Design the beam that spans between the side beams of a 10 t transfer cart, under its deck. One of the two in each cart also borders the battery bay. There it carries the edge of a removable hatch and one end of the battery tray.

Datum: the beam's middle, at the face toward the bay.

- The side beams' inner faces are 1,040 mm apart.
- The hatch overlaps the top by 23 mm from the datum face. The fixed deck begins at 25 mm and must be supported too.
- The tray's flange bolts up from below with four M10 at ±120 and ±360 mm, 35 mm behind the datum face. It must lie 160 mm below the deck's underside.
- Worst load: 74 kN spread over the middle 880 mm, and 3 kN from the battery.
- Nothing may stand out into the bay.
- 120 a year, all alike.

A channel suits this place: its flat back borders the bay, and its flanges point away from it. The upper flange, 65 mm wide, takes both the hatch's edge and the deck's. The lower one takes the tray's bolts. The 160 mm height brings the tray to its level.

So the beam is a 160 x 65 mm channel in S235, reckoned with 10 mm walls; a rolled UPN 160 comes close, with 7.5 mm in the web and 10.5 mm in the flanges. It is sawn to 1,040 mm and welded between the side beams. Simply supported, it sees 11 kN m from the hatch in the middle. The weakest section is at the threads 120 mm out. There 10.4 kN m on the reduced flange makes 96 MPa, and the battery brings it to about 100, against a yield of 235.

The four M10 threads are tapped straight into the 10 mm flange, so no nut has to be held inside the channel. Both beams get them, which keeps one part for both places.

The model, in OpenSCAD:

```openscad
// Cross beam. Lies along x with its back on z = 0; the tapped flange is toward -y.

$fn = 96;
eps = 0.01;

WEB_X = 520; // from the middle to each side beam's inner face
// channel 160 with parallel flanges
BEAM_H = 160;
BEAM_W = 65;
BEAM_WALL = 10;
// M10 in the lower flange
BEAM_TAP_X = [-360, -120, 120, 360];
BEAM_TAP_Y = 35;

module channel_profile() {
    difference() {
        translate([-BEAM_H / 2, 0])
            square([BEAM_H, BEAM_W]);
        translate([-BEAM_H / 2 + BEAM_WALL, BEAM_WALL])
            square([BEAM_H - 2 * BEAM_WALL, BEAM_W]);
    }
}

module beam() {
    difference() {
        rotate([90, 0, 90])
            linear_extrude(height = 2 * WEB_X, center = true)
                channel_profile();
        for (x = BEAM_TAP_X)
            translate([x, -BEAM_H / 2 - eps, BEAM_TAP_Y])
                rotate([-90, 0, 0])
                    cylinder(r = 5, h = BEAM_WALL + 2 * eps);
    }
}

beam();
```
